Rows of netted produce ride a 540 mm wide belt into a hopper that is 492 mm wide inside. A guide on each side has to gather the row to that width. Measure x along the belt from the conveyor's start and heights from the belt's top.

- Supports: two 16 mm round stays on the outer side, at x 160 and 310, 44 high.
- Sill at the hopper: a steel strip from x 404 to 427, its top 2 mm below the belt's. The guide is to be joined to it.
- A light beam crosses at x 405, 44 high, and must pass.

Nothing may touch the running belt. A wedged pack pushes outward with 50 N at the guide's entry. Nets must not snag, and produce touches it all day in damp air. Sixty a year, both hands together.

Nets rub along this part, so it is 3 mm stainless 304, laser-cut and folded. The straight part stands with its inner face 245 mm from the middle. That makes 490 mm between the pair, 1 mm inside each hopper wall. Over the first 90 mm it flares outward by 22 mm, so a row up to 534 mm wide is drawn in.

The strip is 78 mm high and runs 5 mm above the belt. Only a 16 mm ear at its end reaches down to the sill, where it is welded. A 14 mm hole passes the beam.

A 50 N push at the entry acts 125 mm from the first stay: 6.3 N m on 116 mm³ gives 54 MPa.

The outline is symmetrical about the height of the stays and beam. Turned upside down, the same piece serves the other side.

Square corners at the entry would snag nets, and so would the entry edge, the ear's front and the rim of the beam hole if they stayed sharp from the laser. So the entry corners are rounded to 10 mm, and all cut edges, the hole's rim too, to a radius of 1 mm. The ear's corners have 3 mm, so that the rounded edge runs on round them. Its foot is rounded as well, because on the other side it is the top. The edges are rounded on the flat blank, before it is folded.

The part in CadQuery (millimetres):

```python
"""Feed guide. Its flare gathers a row to the hopper's width; an ear at its end stands on the sill.

x counts from the conveyor's start, y outward from the straight part's inner face, and z from the stays and beam, 44 above the belt's top.
The heights in FEED_EYE and SILL_TOP count from 136 below the belt's top.
"""

import math

import cadquery as cq

BASE_TOP = 890
PACK_LEVEL = 1026
BELT_T = 2
BED_TOP = PACK_LEVEL - BASE_TOP - BELT_T
FEED_EYE = (405, 180)
FEED_GUIDE_X = (35, 424)
FEED_GUIDE_H = 78
FEED_FLARE = (90, 22)
ENTRY_R, EAR_R, EDGE_R = 10, 3, 1  # nets must not snag on corners or cut edges
SILL_X, SILL_TOP, FEED_GUIDE_T = (404, 427), BED_TOP, 3  # bridges the gap between feed belt and hopper, 2 under the one and 2 over the other

(start, end), (length, flare), middle, ear = FEED_GUIDE_X, FEED_FLARE, FEED_GUIDE_T / 2, FEED_EYE[1] - SILL_TOP
slope = math.atan2(flare, length)
bend = start + length
dx, dy = middle * math.sin(slope), middle * math.cos(slope)
miter = middle * math.tan(slope / 2)

# The folded sheet, with an inner bend radius of its thickness
sheet = (
    cq.Workplane("XY")
    .polyline([
        (start - dx, middle + flare - dy),
        (bend - miter, 0),
        (end, 0),
        (end, FEED_GUIDE_T),
        (bend + miter, FEED_GUIDE_T),
        (start + dx, middle + flare + dy),
    ])
    .close()
    .extrude(FEED_GUIDE_H / 2, both=True)
    .edges(cq.selectors.NearestToPointSelector((bend + miter, FEED_GUIDE_T, 0)))
    .fillet(FEED_GUIDE_T)
    .edges(cq.selectors.NearestToPointSelector((bend - miter, 0, 0)))
    .fillet(2 * FEED_GUIDE_T)
)

ear_x = SILL_X[0] + 4
ear_plate = (
    cq.Workplane("XY")
    .box(end - ear_x, FEED_GUIDE_T, 2 * ear, centered=(False, False, True))
    .translate((ear_x, 0, 0))
)
eye = cq.Workplane("XZ").center(FEED_EYE[0], 0).circle(14 / 2).extrude(-FEED_GUIDE_T)

part = (
    sheet.union(ear_plate)
    .edges("|Y")
    .fillet(EAR_R)
    .faces("<X")
    .edges("not |Z")
    .fillet(ENTRY_R)
    .cut(eye)
)

# Every edge of the straight part's two faces but the bend line; the rounding runs on round the flare
result = (
    part.faces("|Y")
    .edges()
    .filter(lambda e: e.Center().x > bend + FEED_GUIDE_T)
    .fillet(EDGE_R)
)
```
